A garden bench has three drawers stacked in a bay. This part closes the front of the bay between two drawers, and the upper one slides out over it.

- It fits between two upright frame members 420 mm apart, flush with their front faces.
- Its top edge is level with the drawer's runners, which begin 20 mm behind the front on the left and 33 mm on the right.
- The drawer front below ends 40 mm under that top edge at the closest.
- The drawer's sides cross the top edge 14 mm from each end. Fully drawn and loaded, the drawer presses down with about 100 N, half on each side.
- It must not twist as the drawer drags over it.
- Outdoor use, in damp air.
- 6,000 a year, two in each bench.

The load falls only 14 mm from the ends, so bending is slight: 50 N x 14 mm is 700 Nmm. The end joints settle the section.

I use planed spruce, 33 mm high and 20 mm deep, which just reaches the left runner and stays clear of the drawer front below. Each end takes two 8 mm dowels, one above the other at 16 mm centres. A single dowel would let the rail turn as the drawer drags across it. The pair leaves 4.5 mm of wood above and below the holes, and 6 mm in front and behind.

The holes are 16 mm deep for half of a 30 mm dowel, with 1 mm left for glue. The piece is cross-cut to 420 mm and drilled in a jig from both ends, then stained. It is symmetrical, so it cannot be fitted the wrong way round.

CAD program (CadQuery, mm):

```python
"""Drawer rail. The origin is its middle, 16.5 mm under the top edge and 10 mm behind the front face; z points up."""

import cadquery as cq

BOTH = (-1, 1)  # lower and upper dowel hole
W, T = 33, 20  # face and thickness of the frame stock
DOWEL = 8
DOWEL_L = 30
DOWEL_PITCH = 16
BAY_W = 420


def dowel_holes(body, end):
    return (
        body.faces(end)
        .workplane()
        .pushPoints([(0, s * DOWEL_PITCH / 2) for s in BOTH])
        .hole(DOWEL, DOWEL_L / 2 + 1)
    )


length = BAY_W

p = cq.Workplane("XY").box(length, T, W)
for end in ("<X", ">X"):
    p = dowel_holes(p, end)

result = p
```
